The hollow iron base of a floor-standing robot is open underneath, so that the waist joint can be screwed together from below. This part closes that opening against water and chips on the floor.

- Opening: Ø300, in a flat machined face that lies 9 mm above the floor.
- Threads in that face: 24 × M6, 10 deep, on Ø322, the first at 7.5° from the base's x axis.
- The recess round the face is Ø344.
- A flat rubber gasket lies between, 1 mm thick and squeezed to 0.8.
- Nothing may touch the floor, screw heads included.
- It carries no load but the gasket's pressure.
- It stays damp for years and is out of sight.
- 400 a year.

The height decides this part. Of the 9 mm under the face, the gasket takes 0.8. A 3 mm plate and M6 button heads of 3.3 leave 1.9 mm to the floor; cap heads, 6 high, would touch it.

A flat disc of S235, cut by laser, needs no tool and no machining. It is zinc-plated because it stays damp where nobody looks at it.

The disc is Ø338. That leaves 3 mm all round in the recess and a sealing band 19 mm wide outside the opening. Its 24 holes are Ø6.6 on Ø322, with 4.7 mm of metal outside each. The screws stand 42 mm apart, close enough for a 3 mm plate to keep pressing the gasket between them.

The model, in OpenSCAD:

```openscad
// Base cover. z = 0 is the side that lies on the gasket, and z points down to the floor.

$fn = 96;

CLEARANCE = 6.6;  // M6

BASE_COVER = [338, 3];  // diameter, thickness

// BASE_COVER_THREADS
count = 24;
bolt_circle = 322;
phase = 7.5;

module ring(count, circle, phase = 0) {
    for (k = [0 : count - 1])
        rotate(phase + 360 * k / count)
            translate([circle / 2, 0])
                children();
}

linear_extrude(BASE_COVER[1])
    difference() {
        circle(d = BASE_COVER[0], $fn = 360);
        ring(count, bolt_circle, phase)
            circle(d = CLEARANCE);
    }
```
